Something must hold up each wheel's gearmotor in its saddle on a small combat robot; we need four a year.

In mm: x from the motor's axis, y from the robot's middle, z from the belly. The axis runs along y at z 12. The can, 12 across with flats 10 apart above and below, ends at y 28.5. It hangs in a slot 12.4 wide, open downward, in a wall from y 14 to 28.5. Beside the slot, seats face down at z 5.0, out to x ±13.7, y 15.8 to 24.2; near the slot the wall above is solid.

Outboard sits an open gearbox, 12 wide, underside z 7. Its rear plate fills y 28.5 to 29.3; the next starts at 31.6. Between them stand a 2.4 pillar at x 3.6, z 9 and, with the motor's other flat up, a gear of 2.55 radius at x −3, z 10.

An opponent may pull the wheel outward with 50 N. Stall torque is 0.092 N m. Stay above the belly.

The clamp has two jobs: squeeze the can upward, and stop the motor from being pulled out.

A block 12 wide carries a flat bed at z 7 for the can's lower flat, which also takes the motor's torque. Two ears, 27 long over all, 8 wide and 4.6 thick, take countersunk 2.5 mm screws 19.2 apart. The ears end 0.4 short of the seats, so the screws load the can and not the wall. At an estimated 100 N per screw, 3.6 from the block, an ear sees 100 x 3.6 / 28.2 = 13 MPa.

Outboard, a groove takes the gearbox's rear plate with 0.2 play a side. Beyond it a catch rises 1.2 above the bed, between the two plates. It bears on about 7 mm², so 50 N makes roughly 7 MPa. Two round reliefs of 2.85 radius keep it 0.3 off the gear and clear of the pillar.

I print it solid in PETG on its outer face. The layers then run from ear to ear and out to the catch.

The model, in build123d:

```python
"""Motor clamp. A bed for the can's lower flat, as it lies under the left axle, with two ears and a catch for the N20 gearbox's rear plate."""

from build123d import *

FIT = 0.2  # play a side between printed pieces
LEAD_IN = 0.4
BOX_W = 57
ROOM_W = 28
MOTOR_W, MOTOR_H = 12, 10
GEARBOX_L = 9
PLATE_T, MID_PLATE = 0.8, 5.1
LAY_SHAFT_AT = (3, 2)
AXLE_Z = 12
GEARBOX_Y = BOX_W / 2 + GEARBOX_L
CATCH_H, GEAR_ROOM = 1.2, 2.85  # the catch clears the first gear, whichever flat of the motor is up
EAR_L, EAR_W, EAR_T, EAR_R = 27, 8, 4.6, 2
CLAMP_SCREW_DX, CLAMP_SCREW_Y, CLAMP_SCREW_SINK = 19.2, 20, 0.2
CLAMP_SCREW_D = 2.5
CLAMP_CLEAR = 2.8


def pin_row(ways, pitch):
    return [(k - (ways - 1) / 2) * pitch for k in range(ways)]


def can_section(width=MOTOR_W, height=MOTOR_H):
    """An N20 can, round with two flats."""
    with BuildSketch() as sketch:
        Circle(width / 2)
        Rectangle(2 * width, height, mode=Mode.INTERSECT)
    return sketch.sketch


inner, wall, outer = ROOM_W / 2 + FIT, BOX_W / 2, GEARBOX_Y - MID_PLATE - PLATE_T - FIT
bed = AXLE_Z - MOTOR_H / 2
with BuildPart() as clamp:
    with BuildSketch():
        with Locations((0, -CLAMP_SCREW_Y)):
            RectangleRounded(EAR_L, EAR_W, EAR_R)
    extrude(amount=EAR_T)
    chamfer(clamp.edges().group_by(Axis.Z)[-1], LEAD_IN)
    with BuildSketch(Plane.XZ.offset(inner)) as block:
        Rectangle(MOTOR_W, bed + CATCH_H, align=(Align.CENTER, Align.MIN))
        chamfer(block.vertices().group_by(Axis.Y)[-1], FIT)
    extrude(amount=outer - inner)
    with BuildSketch(Plane.XZ):
        with Locations((0, AXLE_Z)):
            add(can_section(MOTOR_W + 2 * FIT))
    extrude(amount=wall, mode=Mode.SUBTRACT)
    # The plate's groove with its lead-in; what stands beyond it is the catch
    half, top, mouth = PLATE_T / 2 + FIT, CATCH_H + FIT, 0.3
    with BuildSketch(Plane.YZ):
        with Locations((-wall - PLATE_T / 2, bed - FIT)):
            Polygon((-half, 0), (half, 0), (half, top - mouth), (half + mouth, top), (-half - mouth, top), (-half, top - mouth), align=None)
    extrude(amount=MOTOR_W / 2, both=True, mode=Mode.SUBTRACT)
    with BuildSketch(Plane.XZ.offset(wall)):
        with Locations((0, AXLE_Z - LAY_SHAFT_AT[1])), GridLocations(2 * LAY_SHAFT_AT[0], 0, 2, 1):
            Circle(GEAR_ROOM)
    extrude(amount=outer - wall, mode=Mode.SUBTRACT)
    with Locations(*[Location((x, -CLAMP_SCREW_Y, 0), (180, 0, 0)) for x in pin_row(2, CLAMP_SCREW_DX)]):
        CounterSinkHole(CLAMP_CLEAR / 2, CLAMP_SCREW_D + CLAMP_SCREW_SINK, EAR_T, 90)

result = clamp.part
```
